- This bracket holds a drone's nose or tail arm. The arm folds down by 90° and stands locked in flight.
- Datum: x outward along the arm's axis from the pivot's plane, y downward.
- Pivot: a 6 × 35 mm shoulder screw, level, at y = 24.
- Arm's eye: 18 mm wide, with a 1.4 mm friction washer on each side, to be squeezed by a fifth.
- Arm's neck: 39 mm across at x = 14, growing by 1° a side to x = 56.
- A threaded sleeve on the arm locks it. Its conical mouth is 50 mm wide at x = 40, narrows by 5° a side outward, and may run 5 mm further in.
- Folded, the arm's lug comes to rest on a 6 mm pin at x = -0.6, y = 47.
- Frame: flat face at x = -22, four M5 screws on a 46 mm square, lead port in the middle.
- Lift: 132 N at x = 402.
- 20,000 a year, outdoors.

Lift swings the arm up, away from the side it folds to. So I put a half-round tongue above the neck and leave the underside open. Lift then presses the arm into the tongue: 132 × 402 / 55 ≈ 960 N at its tip, and the sleeve's cone takes out the play.

It is die-cast in A380 along the arm, so the bore and the tongue come out of the die. The bore narrows from 44 mm at the flange to a waist, then opens again as the neck's nest, and leaves the leads a way through. Seven ribs run from the 6 mm flange to the sleeve.

Only the fits are cut. The fork is milled to 20.25 mm, which is 18 plus two washers at four fifths of their thickness. Its outer seats are milled 35 mm apart for the shoulder screw, and both cheeks are reamed in line. Two horns, about 22 mm apart at the pin, hold the stop pin at both ends and let the lug pass between them.

The model, in FreeCAD:

```python
"""End arm root."""

import FreeCAD as App
import Part
from FreeCAD import Vector
from math import radians, tan

DOWEL_D = 6
PIN_OVERSIZE = 0.08
FLANGE_BACK, FLANGE_T, FLANGE_SCREW = -22, 6, 23
PIN_OFFSET = 24
PIN_D = 6
EYE_R = 9
FORK_GAP, FORK_W, FORK_BACK, FORK_FLOOR, SEAT_FLOOR = 20.25, 35, -11, 9, 17.5
FORK_CORNER, LUG_FLANK, STOP_LEVER = 4.5, [(27, 19), (4, 31.5)], 20
HORN_FRONT, HORN_BACK, HORN_SIDES = [(7, 26), (7, 49), (3, 53.6)], [(-4, 54), (-7.5, 51), (-13, 35.6), (FLANGE_BACK, 35)], (10.5, 17.3)
NECK_START, NECK_D, NEST_DRAFT = 14, 39, 1
ROOT_MOUTH, ROOT_WAIST = 44, 11  # the bore's diameter at the flange, and the x where it is narrowest
TONGUE_END, TONGUE_D, TONGUE_CONE, TAKE_UP = 55, 50, 5, 5  # the sleeve can run on by TAKE_UP, which closes 0.44 of radius
TONGUE_EDGE, TONGUE_ROOT = [(12, 14), (60, 3)], 2  # the tongue's flanks reach past the arm's axis, and are rounded into the fork
ROOT_RIBS = (-102, -86, -70, 0, 70, 86, 102)
SLEEVE_START = 40
END_FOLD = 90
SHUT_OFF = 3.5  # the lean of an edge along which the two halves of a tool shut on each other
ORIGIN, X, Y, Z = Vector(0, 0, 0), Vector(1, 0, 0), Vector(0, 1, 0), Vector(0, 0, 1)


def across(y):
    """The plane with x and z as its axes."""
    return App.Placement(Vector(0, y, 0), App.Rotation(X, 90))


def upright(x):
    """The plane with y and z as its axes."""
    return App.Placement(Vector(x, 0, 0), App.Rotation(Vector(1, 1, 1), 120))


def outline(points, plane=App.Placement()):
    face = Part.Face(Part.makePolygon([Vector(x, y, 0) for x, y in points + points[:1]]))
    face.Placement = plane
    return face


def panel(at, length, width, radius, plane):
    """The wire of a rectangle with round corners."""
    x, y = at
    a, b = length / 2 - radius, width / 2 - radius
    corners = [(x + a, y - b, 270), (x + a, y + b, 0), (x - a, y + b, 90), (x - a, y - b, 180)]
    arcs = [Part.makeCircle(radius, Vector(u, v, 0), Z, start, start + 90) for u, v, start in corners]
    edges = []
    for i, arc in enumerate(arcs):
        edges += [Part.makeLine(arcs[i - 1].Vertexes[-1].Point, arc.Vertexes[0].Point), arc]
    wire = Part.Wire(edges)
    wire.Placement = plane
    return wire


def tapered_panel(at, length, width, radius, x, height, taper):
    """A panel raised along x, that narrows by its taper."""
    inset = height * tan(radians(taper))
    base = panel(at, length, width, radius, upright(x))
    top = panel(at, length - 2 * inset, width - 2 * inset, radius - inset, upright(x + height))
    return Part.makeLoft([base, top], True, True)


def both_ways(face, way):
    return face.translated(way * -1).extrude(way * 2)


def right_through(face):
    return both_ways(face, Y * 600)


FLANGE_SCREWS = [(y, z) for y in (-FLANGE_SCREW, FLANGE_SCREW) for z in (-FLANGE_SCREW, FLANGE_SCREW)]
FLANK = App.Placement(Vector(*LUG_FLANK[1], 0) - Y * PIN_OFFSET, App.Rotation(X, Vector(*LUG_FLANK[0], 0) - Vector(*LUG_FLANK[1], 0)))
STOP_AT = (App.Placement(Y * PIN_OFFSET, App.Rotation(Z, END_FOLD)) * FLANK).multVec(Vector(STOP_LEVER, (DOWEL_D + PIN_OVERSIZE) / 2, 0))


def fork_core():
    return outline([(FORK_BACK + 2, -9.3), (13, -9.8), (13, 9.8), (FORK_BACK + 2, 9.3)], across(FORK_FLOOR)).extrude(Y * 30)


def stop_horns():
    """Carry the pin that the lug of the nose or tail arm comes to rest on"""
    (inner, outer), tip = HORN_SIDES, HORN_FRONT[0][0] + 1
    horn = outline([(FLANGE_BACK, 30), *HORN_FRONT, *HORN_BACK]).extrude(Z * outer)
    horn = horn.common(right_through(outline([(FLANGE_BACK, inner), (tip, inner + 0.6), (tip, outer - 0.6), (FLANGE_BACK, outer)], across(0))))
    return [horn, horn.mirror(ORIGIN, Z)]


def root_ribs():
    """Taper from the flange to the sleeve; those along the tongue's edges carry the rotor's lift."""
    end = SLEEVE_START - TAKE_UP
    stations = [(FLANGE_BACK + FLANGE_T, 29.6, 5), (end - 12, 28.6, 3.8), (end, 25.2, 3.2)]
    ribs = []
    for angle in ROOT_RIBS:
        turn = App.Placement(ORIGIN, App.Rotation(X, angle))
        sections = [panel((-(22.5 + top) / 2, 0), top - 22.5, width, 1, turn * upright(x)) for x, top, width in stations]
        ribs.append(Part.makeLoft(sections, True, True))
    return ribs


def tongue_opening():
    """The way the knuckle swings out; outside it, the tongue's edges run straight up into the root"""
    (start, _), (end, _) = TONGUE_EDGE
    opening = both_ways(outline([(start, -0.2), (end, -2), (end, 40), (start, 40)]), Z * 30)
    sides = right_through(outline([(start, -19.7), (end, -20.6), (end, 20.6), (start, 19.7)], across(0)))
    sides = sides.makeFillet(TONGUE_ROOT, [e for e in sides.Edges if e.BoundBox.YLength > 1])
    edges = both_ways(outline([*TONGUE_EDGE, (end, 40), (start, 40)]), Z * 32)
    return opening.common(sides).fuse(edges).removeSplitter()


def root_bore():
    """Narrows from the flange to the waist, and opens from there as the nest of the knuckle"""
    nest = lambda x: NECK_D / 2 + 0.05 + (x - NECK_START) * tan(radians(NEST_DRAFT))
    mouth = lambda x: ROOT_MOUTH / 2 - (x - FLANGE_BACK) * tan(radians(SHUT_OFF))
    wall = [(x, mouth(x)) for x in (FLANGE_BACK, ROOT_WAIST - 3)] + [(x, nest(x)) for x in (ROOT_WAIST, TONGUE_END)]
    return outline([(FLANGE_BACK, 0), *wall, (TONGUE_END, 0)]).revolve(ORIGIN, X, 360)


def root_casting():
    face = FLANGE_BACK + FLANGE_T
    cone = lambda x: TONGUE_D / 2 - (x - SLEEVE_START) * tan(radians(TONGUE_CONE))
    cheek = [(face, 10), (EYE_R, 11), (EYE_R, PIN_OFFSET + 4), (4, PIN_OFFSET + EYE_R), (face, PIN_OFFSET + EYE_R + 1)]
    root = both_ways(outline(cheek), Z * 25)
    root = root.makeFillet(7, [e for e in root.Edges if e.BoundBox.ZLength > 1 and e.CenterOfMass.x > 0 and e.CenterOfMass.y > PIN_OFFSET])
    root = root.common(right_through(outline([(face, -18.3), (12, -17.8), (12, 17.8), (face, 18.3)], across(0))))
    flange = tapered_panel((2.5, 0), 65, 60, 7, FLANGE_BACK, FLANGE_T, 2)
    profile = [(face, 0), (face, 27.5), (face + 2, 26.6), *((x, cone(x)) for x in (SLEEVE_START - TAKE_UP, TONGUE_END)), (TONGUE_END, 0)]
    tongue = outline(profile).revolve(ORIGIN, X, 360)
    root = root.fuse(flange).fuse(tongue).removeSplitter()
    root = root.fuse(root_ribs()).removeSplitter()
    root = root.cut(root_bore()).cut(tongue_opening()).cut(fork_core())
    root = root.fuse(stop_horns()).removeSplitter()
    root = root.cut(tapered_panel((PIN_OFFSET + 3.5, 0), 6, 29, 2.5, FLANGE_BACK, 8, 3))
    for y, z in FLANGE_SCREWS:
        root = root.cut(Part.makeCone(5.9 / 2, 5.9 / 2 - FLANGE_T * tan(radians(2)), FLANGE_T, Vector(FLANGE_BACK, y, z), X))
    return root


ROOT_HOLES = [(Vector(0, PIN_OFFSET, FORK_W / 2), FORK_W + 1, PIN_D + 0.05)]
STOP_HOLES = [(STOP_AT + Z * (FORK_W / 2), FORK_W + 1, DOWEL_D)]


def milled_root():
    """Flange, fork and the half-round tongue that the lock sleeve wedges against the knuckle."""
    root = root_casting()
    root = root.cut(Part.Face(panel((FORK_BACK + 20, 0), 40, FORK_GAP, FORK_CORNER, across(FORK_FLOOR))).extrude(Y * 30))
    for side in (1, -1):
        seat = panel((FORK_BACK + 20, side * (FORK_W / 2 + 6)), 40, 12, FORK_CORNER, across(SEAT_FLOOR))
        root = root.cut(Part.Face(seat).extrude(Y * 30))
    return root


piece = milled_root()
for at, depth, diameter in ROOT_HOLES + STOP_HOLES:
    piece = piece.cut(Part.makeCylinder(diameter / 2, depth, at, Z * -1))

result = piece.removeSplitter()
Part.show(result)
```
